The outer right wing of an unmanned aircraft needs its upper surface. Datum: x outboard from the aircraft's centre line, y aft from the root's leading edge.

- Section inside the skin: four-digit aerofoil, 14% thick, 3% camber.
- Plan: chord 300 mm at x 720, where the centre wing begins, and 160 at x 2,100. The leading edge sweeps back 65 mm.
- Support: ribs and foam cores, bonded on. The foam backs almost the whole surface.
- Lower skin: meets this one at the leading and trailing edges.
- Aileron: hinge line 52 mm ahead of the trailing edge, its middle at x 1,600. With its end brackets it is 814 mm long.
- Load: 1.1 kPa of suction at 3 g.
- 20 a year, light, with little tooling money.

Spars and ribs carry the bending, and foam backs the sheet nearly everywhere, so the skin can be thin. I use 0.8 mm PC-ABS. It needs no stiffeners of its own: the foam passes on the 1.1 kPa.

The section shrinks all the way to the tip and has camber, so the sheet is thermoformed on a single-sided mould and then routed. For 20 a year that tool is cheap.

The shell covers only the upper half of the section, from leading to trailing edge, so it lifts straight off the mould. It starts 0.16 mm outside x 720, which keeps the two wings from rubbing.

The aileron's bay is routed out, 818 mm long, which leaves 2 mm at each end. Its front edge follows the swept hinge line, 5 mm ahead of it, so the skin shrouds the gap. The bay's corners have a 2 mm radius against cracks.

CAD program (build123d, mm):

```python
"""Starboard upper skin. Here x runs toward the port wing, so the skin lies at minus the brief's x."""

from functools import cache
from math import atan, degrees, sqrt
from build123d import *

RIM = 0.08
SPAN, CENTRE_HALF, ROOT_CHORD, TIP_CHORD, TIP_SWEEP = 4200, 720, 300, 160, 65
WING_WALL = 0.8
WING_FOIL = (0.14, 0.03)  # thickness and camber, as parts of the chord
FLAP_L = 800
FLAP_CHORD = 52
AILERON_X = 1600
AILERON_RISE = 4
AILERON_LINK = -200
SHROUD_Y = -5
BRACKET_T = 6
BAY_L = FLAP_L + 2 * (1 + BRACKET_T)
HATCH_X = (-47, 7)
HATCH_Y = (-99, -30)
X = Vector(1, 0, 0)
Z = Vector(0, 0, 1)
CUT = Mode.SUBTRACT


def steps(a, b, count):
    return [a + (b - a) * k / count for k in range(count + 1)]


def ring(*runs):
    """A closed wire: each run of three points or more is a spline, and lines join the runs."""
    runs = [[Vector(p) for p in run] for run in runs]
    edges = []
    for run, after in zip(runs, runs[1:] + runs[:1]):
        if len(run) > 2:
            edges.append(Edge.make_spline(run, parameters=list(range(len(run)))))
        if (after[0] - run[-1]).length > 1e-6:
            edges.append(Edge.make_line(run[-1], after[0]))
    return Wire(edges)


def outline(*runs):
    """The face inside such a wire, looking up."""
    face = Face(ring(*runs))
    return face if face.normal_at().Z > 0 else -face


def polygon(points):
    return outline(*[[p] for p in points])


def spot(place, x=0, y=0, z=0):
    return (place * Pos(x, y, z)).position


def foil_point(chord, shape, u, side):
    thick = 5 * shape[0] * (0.2969 * sqrt(u) - 0.126 * u - 0.3516 * u ** 2 + 0.2843 * u ** 3 - 0.1036 * u ** 4)
    camber = shape[1] * (u * (0.8 - u) / 0.16 if u < 0.4 else (1 - u) * (0.2 + u) / 0.36)
    return Vector(chord * u, chord * (camber + side * thick))


def foil(chord, shape, side, out=0, end=1):
    """One side of a four-digit aerofoil (the inside of its skin) from nose to end, moved out along its normal."""
    points = []
    for u in (end * s * s for s in steps(0, 1, 20)):
        way = (foil_point(chord, shape, u + 1e-5, side) - foil_point(chord, shape, max(u - 1e-5, 0), side)).normalized()
        points.append(foil_point(chord, shape, u, side) + (Vector(-way.Y, way.X) * side if u else -X) * out)
    return points


def station(x):
    """Leading edge and chord of the outer wing."""
    part = (x - CENTRE_HALF) / (SPAN / 2 - CENTRE_HALF)
    return TIP_SWEEP * part, ROOT_CHORD + (TIP_CHORD - ROOT_CHORD) * part


def ruled(stations, section):
    """A solid between two (x, leading edge, chord) stations; section gives the runs of a chord."""
    return Solid.make_loft([ring(*[[(x, nose + p.X, p.Y) for p in run] for run in section(chord)]) for x, nose, chord in stations], ruled=True)


def foil_skin(stations, shape, side, wall):
    def section(chord):
        inner, outer = foil(chord, shape, side), foil(chord, shape, side, wall)
        for run, k in ((inner, 0), (inner, -1), (outer, 0)):
            run[k] = Vector(run[k].X, side * RIM)
        return outer, [inner[-1] + Vector(0.65, 0.65 * side) * wall], [inner[-1] + X * (1.45 * wall)], inner[::-1]
    return ruled(stations, section)


OUTER = [(x, *station(x)) for x in (CENTRE_HALF + 2 * RIM, SPAN / 2)]
HINGE_SWEEP = degrees(atan((ROOT_CHORD - TIP_CHORD - TIP_SWEEP) / (SPAN / 2 - CENTRE_HALF)))


def aileron_hinge(side=1):
    """The middle of the hinge, in the wing's frame."""
    return Pos(side * AILERON_X, sum(station(AILERON_X)) - FLAP_CHORD, AILERON_RISE) * Rot(Z=-side * HINGE_SWEEP) * Rot(X=-degrees(atan(AILERON_RISE / FLAP_CHORD)))


AILERON_SERVO = aileron_hinge() * Pos(AILERON_LINK, 0, 0)


def hatch_cut(place, end=HATCH_Y[1]):
    """A servo hatch in plan; only the lower skin has one."""
    with BuildSketch() as cut:
        add(polygon([tuple(spot(place, x, y, -16))[:2] for x, y in ((HATCH_X[i], (HATCH_Y[0], end)[k]) for i, k in ((0, 0), (1, 0), (1, 1), (0, 1)))]))
        fillet(cut.vertices(), 4)
    return cut.sketch


def outer_cuts(side):
    with BuildSketch() as cuts:
        with Locations(Pos(*tuple(aileron_hinge().position)[:2]) * Rot(Z=-HINGE_SWEEP)):
            with Locations((0, SHROUD_Y + 35)):
                RectangleRounded(BAY_L + 4, 70, 2)
        if side < 0:
            add(hatch_cut(AILERON_SERVO))
    return cuts.sketch


def cut_skin(stations, shape, side, cuts):
    with BuildPart() as skin:
        add(foil_skin(stations, shape, side, WING_WALL))
        extrude(cuts, side * 40, dir=Z, mode=CUT)
    return skin.part


@cache
def make_port_upper_skin():
    return cut_skin(OUTER, WING_FOIL, 1, outer_cuts(1))


shape = make_port_upper_skin()
plane = Plane.YZ

with BuildPart() as piece:
    add(shape.mirror(plane))

result = piece.part
```
